- Clamps a VDI 30 tool holder in a lathe turret's disc and draws it onto its seat. One per station, 16 per turret: 3,200 a year.
- It slides in a 20 H7 bore, 29.5 mm below the holder's seat. The bore starts in the disc's front face, 40 beside and 52.5 ahead of the shank's axis, slants 20° towards it and is 72 deep.
- At its bottom is an M8 thread, 16 deep, 1.2 off the bore's axis on the side away from the shank.
- The shank's toothed flat, 12 from its axis, has grooves 1.5 deep with 45° flanks, at 4 pitch, one centred 29.5 below the seat.
- The user works from the front with one key. Undoing the screw must also free the holder.
- Nothing may stand out of the disc's face.
- Chips and flood coolant reach the bore's mouth. Holders are changed often, so the teeth slide under load.

One screw has to push the wedge in and pull it out again. The body is a 19.9 mm cylinder, turned from 42CrMo4 bar, with teeth milled at 20° to its axis. Without friction the slope turns the screw's pull into 1/sin 20° = 2.9 times as much side force. The flanks are ground, and the steel is nitrided last, against wear: grinding afterwards would take off the thin hard skin.

The teeth sit 0.3 deeper than the shank's grooves. Only their inner flanks touch, and these draw the holder onto its seat. The crests stay 0.4 off the groove floors.

The screw's head lies in a cup 16 across and 12 deep, with a groove for a circlip above it. When undone, the head pushes on the circlip through a washer, 10 x 16 x 1, and brings the wedge along. Without the washer the head, 13 across and off centre, would bear on one side of the circlip only. The teeth overlap by 1.1, so they part after 1.1/sin 20° = 3.2 mm.

The hole is 1.2 off centre, like the thread, which stops the wedge from turning. An O-ring groove below the cup keeps chips from the teeth.

The part in OpenSCAD (millimetres):

```openscad
// Clamp wedge. Its teeth lie a little deeper than the shank's: only their inner flanks bear, and draw the holder onto its face.
// Its screw, off centre, keeps it from turning, and draws it out of the teeth in three turns.
// Origin: the middle of the cup's floor, 31 down the bore from the disc's front face; z points out of the bore, x towards the shank.

$fn = 96;
eps = 0.01;

TOOL_R = 0.5;
THIN_GROOVE = [1.25, 2];  // deep, wide
STATION_Y = 52.5;
SHANK_D = 30;
SHANK_L = 55;
SHANK_FLAT = 27;
RACK_PITCH = 4;
RACK_DEEP = 1.5;
RACK_ROOT = 0.2;
CLAMP_D = 20;
CLAMP_X = -40;
CLAMP_DEPTH = 29.5;
CLAMP_ANGLE = 20;
WEDGE_AT = 31;
WEDGE_L = 37;
WEDGE_HOLE = 8.4;
RACK_CLEAR = 0.4;
PULL_IN = 0.3;
WEDGE_CUP = [16, 12];  // diameter, height
WEDGE_OFF = 1.2;
WEDGE_CLIP_Z = 9.3;
WEDGE_CLIP = [16.8, 1.1];  // diameter, width
WEDGE_SEAL_Z = -5;
WEDGE_CHAMFER = 0.5;
RACK_X = SHANK_D / 2 - SHANK_FLAT;
WEDGE_ROOT = RACK_PITCH - RACK_ROOT - 2 * (RACK_DEEP + RACK_CLEAR - PULL_IN);
WEDGE_GROOVES = [for (k = [0:3]) RACK_PITCH * (k - 1.5) - CLAMP_DEPTH - PULL_IN];


// Places a tool of the station's frame in the wedge's own.
// The station's origin is the shank's axis in the holder's seat: x points away from the wedge, y to the disc's rear, z out of the disc.
module from_station() {
    translate([0, 0, WEDGE_AT])
        rotate([-90, 0, 0])
            rotate([0, 0, CLAMP_ANGLE])
                translate([-CLAMP_X, STATION_Y, CLAMP_DEPTH])
                    children();
}

// The cup and the shaft, turned in one piece.
module body() {
    r = (CLAMP_D - 0.1) / 2;
    cup = WEDGE_CUP[0] / 2;
    top = WEDGE_CUP[1];
    c = WEDGE_CHAMFER;
    rotate_extrude()
        polygon([
            [0, 0], [cup, 0], [cup, top],
            [r - c, top], [r, top - c],
            [r, c - WEDGE_L], [r - c, -WEDGE_L],
            [0, -WEDGE_L]
        ]);
}

// An O-ring's groove on a shaft.
module seal_groove(d, z, deep, wide, radius) {
    rotate_extrude()
        translate([d / 2 - deep, z - wide / 2])
            offset(r = radius) offset(delta = -radius)
                square([deep + 0.5, wide]);
}

// Cuts the toothed flat of VDI 30 along z, up to end; the metal lies on the low side of x.
module rack(crest, grooves, end, root = RACK_ROOT) {
    flanks = [
        [-RACK_DEEP - root / 2, 0], [-root / 2, RACK_DEEP],
        [root / 2, RACK_DEEP], [RACK_DEEP + root / 2, 0]
    ];
    teeth = [for (z = grooves, f = flanks) [crest - f[1], z + f[0]]];
    back = crest + SHANK_D;
    rotate([90, 0, 0])
        linear_extrude(2 * SHANK_D, center = true)
            polygon(concat(
                [[crest, -SHANK_L - 1]],
                teeth,
                [[crest, end], [back, end], [back, -SHANK_L - 1]]
            ));
}


difference() {
    body();

    from_station()
        rack(RACK_X + RACK_DEEP - RACK_CLEAR, WEDGE_GROOVES, 0, WEDGE_ROOT);

    seal_groove(CLAMP_D, WEDGE_SEAL_Z, THIN_GROOVE[0], THIN_GROOVE[1], TOOL_R);

    // clip's groove in the cup
    translate([0, 0, WEDGE_CLIP_Z])
        cylinder(d = WEDGE_CLIP[0], h = WEDGE_CLIP[1]);

    // screw's hole
    translate([-WEDGE_OFF, 0, -WEDGE_L - eps])
        cylinder(d = WEDGE_HOLE, h = WEDGE_L + 2 * eps);
}
```
